Design the flexible toothed cup of a 100:1 strain wave gear; 3,000 a year. z = 0 is the output flange's clamping face, with z towards the motor.

- Flange side: a 0.2 shim lies between. Eight M5 on a 26.5 circle and four 3 mm pins on a 21 circle, midway between screws, hold the cup. A 14.99 sleeve centres it. A clamp ring, 37 across, bears inside at z = 4.5.
- Wave bearing: 61.3 outside when round, 9 wide, centred at z = 26.5. It lifts the rim 0.3 at two opposite places.
- Fixed ring: 202 involute teeth, module 0.3, 14.5 degrees, shift 5.25, gaps 0.155 over standard, tips 63.3, roots 64.2, z = 19.5 to 32.5.
- Housing: 62.6 bore from z = 3.5 to 7, then 64.6 to the teeth. Nothing but the boss may stand ahead of z = 3.5.

Torque: 87 N m rated, 369 peak. Input: 3,500 rpm.

A quench would distort so thin a cup. It is turned from 42CrMo4 bar already tempered to 38 to 42 HRC, then drilled and hobbed.

The ratio needs 200 teeth. Tips at 63.5 mesh 0.4 deep when lifted and clear the ring by 0.2 at the short axis. The bent cup cones and lifts 0.3 × 27.5 / 22 = 0.375 at its mouth, so the teeth sink 0.13 towards it to stay off the ring's roots. At their inner end, where the cup dips least, the tips are turned 0.1 lower.

The barrel wall is 0.3, so that it flexes easily. The diaphragm tapers from 0.6 at the 38 boss to 0.35 at 54 diameter, because torque has its shortest arm at the boss. At the fillet's end, 21 mm out and 0.54 thick, 369 N m gives about 250 MPa of shear. Fatigue life still needs testing.

The pin holes are 2.99, a drive fit.

The model, in FreeCAD:

```python
"""Flexspline. Here z points to the output and the flange's clamping face is at z = 15, so the brief's z is 15 minus this one.

In the unit the wave bearing springs its rim out by 0.3 into the mesh, and in by as much clear of the ring's tips.
"""

import FreeCAD as App
import Part
from FreeCAD import Vector
from math import acos, cos, pi, radians, sin, tan

MODULE, PRESSURE_ANGLE, SHIFT = 0.3, 14.5, 5.25
TOOTH_PLUS = 0.15  # the cup's teeth are so much wider than the standard rack's, and the ring's gaps 0.005 more
CUP_TEETH = 200
CUP_TIP_D = 63.5
TIP_RELIEF, TIP_RELIEF_Z = 0.1, -9.5  # the cup's tips sink by so much from here to their inner end, where the cup lifts least
CUP_ROOT_D = MODULE * (CUP_TEETH + 2 * SHIFT - 2.5)
LEAD_RELIEF = 0.13  # the cup cones, and lifts 0.375 at its mouth: its teeth sink by so much from the balls' plane to there
OUTPUT_BORE = 15  # H6, takes the sleeve that centres the cup
BOSS_PCD = 26.5
BOSS_SCREW_N = 8
DOWEL_PCD = 21
DOWEL_N = 4
DOWEL_ANGLE = 67.5
DOWEL_D = 3
BOSS_D, BOSS_Z = 38, 15  # the face that the cup is screwed to
SHIM_T = 0.2
SHIM_PIN_HOLE = 3.8
CUP_PIN_HOLE = DOWEL_D - 0.01  # reamed through the output flange's holes, a drive fit
CUP_Z = BOSS_Z - SHIM_T
CUP_BORE, CUP_WALL, CUP_CORNER = 61.3, 0.3, 1.2
DIAPHRAGM_ROOT_T, DIAPHRAGM_RIM_T, DIAPHRAGM_FLAT_D = 0.6, 0.35, 54  # thickest where the torque has the shortest arm
FLOOR_Z, RIM_Z, CUP_TEETH_Z = 10.5, -17, -6  # further in, the cup dips too little for its tips to pass the ring's
WAVE_Z = -11.5
THREADS = {3: (0.5, 2.5, 3.4, 5.5, 2.5), 5: (0.8, 4.2, 5.5, 8.5, 4), 6: (1, 5, 6.6, 10, 5)}
Z_AXIS = Vector(0, 0, 1)


def C(size):
    """A chamfer on a corner of a section."""
    return "chamfer", size


def R(size):
    """A radius on a corner of a section."""
    return "radius", size


CUP_D = CUP_BORE + 2 * CUP_WALL
CUP_OUTSIDE = [(BOSS_D, CUP_Z, C(0.3)), (BOSS_D, FLOOR_Z + DIAPHRAGM_ROOT_T, R(2)), (DIAPHRAGM_FLAT_D, FLOOR_Z + DIAPHRAGM_RIM_T),
               (CUP_D, FLOOR_Z + DIAPHRAGM_RIM_T, R(CUP_CORNER + CUP_WALL)), (CUP_D, CUP_TEETH_Z + 2),
               (CUP_TIP_D - 2 * TIP_RELIEF, CUP_TEETH_Z), (CUP_TIP_D, TIP_RELIEF_Z), (CUP_TIP_D, WAVE_Z), (CUP_TIP_D - 2 * LEAD_RELIEF, RIM_Z, C(0.2))]
CUP_INSIDE = [(OUTPUT_BORE, CUP_Z, C(0.3)), (OUTPUT_BORE, FLOOR_Z, C(0.5)), (CUP_BORE, FLOOR_Z, R(CUP_CORNER)), (CUP_BORE, RIM_Z, C(0.2))]


def section(outside, inside=()):
    """The half section of a turned piece, in the XZ plane."""
    corners = [*outside, *reversed(inside)]
    points = [Vector(d / 2, 0, z) for d, z, *_ in corners]
    edges, ends = [], []
    for i, (d, z, *edge) in enumerate(corners):
        corner = points[i]
        start = end = corner
        back = (points[i - 1] - corner).normalize()
        ahead = (points[(i + 1) % len(points)] - corner).normalize()
        for kind, size in edge:
            half = back.getAngle(ahead) / 2
            reach = size if kind == "chamfer" else size / tan(half)
            start, end = corner + back * reach, corner + ahead * reach
            if kind == "chamfer":
                edges.append(Part.LineSegment(start, end).toShape())
            else:
                middle = corner + (back + ahead).normalize() * (size / sin(half) - size)
                edges.append(Part.Arc(start, middle, end).toShape())
        ends += [start, end]
    for a, b in zip(ends[1::2], ends[2::2] + ends[:1]):
        edges.append(Part.LineSegment(a, b).toShape())
    return Part.Face(Part.Wire(Part.sortEdges(edges)[0]))


def tooth_outline(teeth, inner_d, outer_d, plus=TOOTH_PLUS):
    """The corners of a ring of outward teeth, one of them on +x; so short a flank is straight within 0.004."""
    alpha = radians(PRESSURE_ANGLE)

    def half_angle(d):
        roll = acos(MODULE * teeth * cos(alpha) / d)
        return (pi / 2 + 2 * SHIFT * tan(alpha) + plus / MODULE) / teeth + tan(alpha) - alpha - tan(roll) + roll

    flanks = [(inner_d, -1), (outer_d, -1), (outer_d, 1), (inner_d, 1)]
    turns = [(d / 2, 2 * pi * k / teeth + side * half_angle(d)) for k in range(teeth) for d, side in flanks]
    return [(r * cos(a), r * sin(a)) for r, a in turns]


def polar(pcd, n, z, start=0):
    """The points of a hole circle at height z."""
    angles = [radians(start + 360 * k / n) for k in range(n)]
    return [Vector(pcd / 2 * cos(a), pcd / 2 * sin(a), z) for a in angles]


# drawn round, as it is cut, so that it overlaps the wave bearing and the ring's tips
blank = section(CUP_OUTSIDE, CUP_INSIDE)
sink = App.Rotation(Z_AXIS, 180 / CUP_TEETH).multVec(Vector(-LEAD_RELIEF, 0, RIM_Z - WAVE_Z))
corners = [Vector(x, y, WAVE_Z) for x, y in tooth_outline(CUP_TEETH, CUP_ROOT_D, CUP_TIP_D + 0.04)[5:1:-1]]
flanks = Part.Face(Part.makePolygon(corners + corners[:1]))
gap = flanks.extrude(Vector(0, 0, -WAVE_Z)).fuse(flanks.extrude(sink * ((sink.Length + 1) / sink.Length)))

# the seam of the turned faces lies in a tooth gap, so that no tooth tip is split
cup = blank.revolve(Vector(0, 0, 0), Z_AXIS, 360).rotated(Vector(0, 0, 0), Z_AXIS, 180 / CUP_TEETH)
hole_z, hole_length = FLOOR_Z - 1, CUP_Z - FLOOR_Z + 2
holes = [Part.makeCylinder(THREADS[5][2] / 2, hole_length, p) for p in polar(BOSS_PCD, BOSS_SCREW_N, hole_z)]
holes += [Part.makeCylinder(CUP_PIN_HOLE / 2, hole_length, p) for p in polar(DOWEL_PCD, DOWEL_N, hole_z, DOWEL_ANGLE)]
cup = cup.cut(holes)
cup = cup.cut([Part.makeCone(SHIM_PIN_HOLE / 2, 0, SHIM_PIN_HOLE / 2, p, Vector(0, 0, -1))
               for p in polar(DOWEL_PCD, DOWEL_N, CUP_Z, DOWEL_ANGLE)])
cup = cup.cut([gap.rotated(Vector(0, 0, 0), Z_AXIS, 360 * k / CUP_TEETH) for k in range(CUP_TEETH)])

result = cup
Part.show(result)
```
